The driven wheel of a warehouse vehicle runs directly on its gearbox's output flange, and this hub joins that flange to a bonded tyre 200 mm in diameter and 70 wide. Measured from the tyre's mid-plane toward the gearbox, the flange's face is at 3 mm, 63 mm across with eight M6 threads 12 mm deep on a 50 mm circle; the gearbox's nose, 90 mm across, ends at 9 mm, its fixing screws reach out to a radius of 59 mm from 28 mm on, and a steel plate stands at 40 mm. The wheel carries 1450 N, up to 900 N sideways and 90 N m, indoors, and 400 are needed a year.

The gearbox reaches into the wheel, so the hub has to be a rim with a web near its middle. Turned from solid, it would start as a 16 kg blank; sand cast in ductile iron, it ends at about 4.7 kg, and only the working faces are turned.

The pockets are at least 164 mm across, well clear of the gearbox's screws, and widen by about 5° so that the pattern draws. The web is 13 mm thick. A recess 2 mm deep centres it on the 63 mm flange, and a spot face leaves 9 mm under the screw heads, so M6 × 20 screws get 11 mm of thread. Eight screws at 9 kN and a friction of 0.15 hold 8 × 9000 × 0.15 × 0.025 = 270 N m, so no key is needed.

The rim is 186 mm across and 74 wide, with four grooves 1 mm deep that key the tyre.

CAD program (build123d, mm):

```python
"""Wheel hub. z = 0 is the tyre's mid-plane, and the gearbox lies toward -z."""

from functools import cache
from math import cos, radians, sin
from build123d import *

HUB_R = 93
HUB_HALF = 37
FACING = 1
CHEEK_X = 40
BOX_X, OUTPUT_Z, OUTPUT_D, OUTPUT_PCD = -CHEEK_X - FACING, 38, 63, 50  # output flange after ISO 9409-1, size 50
HUB_WEB, HUB_GROOVES, GROOVE_W, GROOVE_DEEP = (-5, 8), (-27, -9, 9, 27), 4, 1
CLEAR = {3: 3.4, 4: 4.5, 5: 5.5, 6: 6.6, 8: 9, 10: 11, 12: 13.5}


def level(z):
    """x and y at height z; it faces up."""
    return Plane.XY.offset(z)


def polar(r, angle):
    return r * cos(radians(angle)), r * sin(radians(angle))


def circle_of(d, count, first=0):
    return [polar(d / 2, first + 360 * k / count) for k in range(count)]


def outline(plane, corners):
    """A closed outline; a corner's third number is its radius."""
    with BuildSketch(plane) as s:
        Polygon(*[c[:2] for c in corners], align=None)
        for c in corners:
            if len(c) > 2:
                fillet(s.vertices().sort_by_distance((c[0], c[1], 0))[0], c[2])
    return s.sketch


def discs(plane, d, spots=((0, 0),)):
    with BuildSketch(plane) as s:
        with Locations(*spots):
            Circle(d / 2)
    return s.sketch


def chamfered(profile):
    """Points (radius, z) of a turned profile; a point's third number is its chamfer."""
    points = []
    for k, p in enumerate(profile):
        here = Vector(*p[:2])
        for other in (profile[k - 1], profile[(k + 1) % len(profile)]) if len(p) > 2 else (None,):
            q = here + (Vector(*other[:2]) - here).normalized() * p[2] if other else here
            points.append((round(q.X, 4), round(q.Y, 4)))
    return points


def turned(profile):
    return outline(Plane.XZ, chamfered(profile))


def cut(sketch, depth):
    """Takes the sketch out of the piece, from its plane inward."""
    extrude(sketch, -depth, mode=Mode.SUBTRACT)


def drill(plane, d, spots, depth):
    cut(discs(plane, d, spots), depth)


HUB_SCREWS = circle_of(OUTPUT_PCD, 8)
HUB_SEAT, HUB_SPOT, HUB_SPOT_D, HUB_BORE = BOX_X + OUTPUT_Z, HUB_WEB[1] - 2, 66, 25
RIM = [(r, z + dz) for z in HUB_GROOVES for r, dz in ((HUB_R, -GROOVE_W / 2), (HUB_R - GROOVE_DEEP, -GROOVE_W / 2), (HUB_R - GROOVE_DEEP, GROOVE_W / 2), (HUB_R, GROOVE_W / 2))]  # the grooves key the tyre
HUB = [(OUTPUT_D / 2, -HUB_HALF), (HUB_R, -HUB_HALF, 1), *RIM, (HUB_R, HUB_HALF, 1), (HUB_SPOT_D / 2, HUB_HALF), (HUB_SPOT_D / 2, HUB_SPOT), (HUB_BORE / 2, HUB_SPOT), (HUB_BORE / 2, HUB_SEAT), (OUTPUT_D / 2, HUB_SEAT)]
HUB_POCKETS = [[(0, s * (HUB_HALF + 4)), (0, web), (HUB_R - 11, web, 6), (HUB_R - 8, s * (HUB_HALF + 4))] for s, web in zip((-1, 1), HUB_WEB)]


@cache
def make_wheel_hub():
    with BuildPart() as p:
        revolve(turned(HUB), Axis.Z)
        for pocket in HUB_POCKETS:
            revolve(outline(Plane.XZ, pocket), Axis.Z, mode=Mode.SUBTRACT)
        drill(level(HUB_SPOT), CLEAR[6], HUB_SCREWS, HUB_SPOT - HUB_SEAT)
    return p.part


result = make_wheel_hub()
```
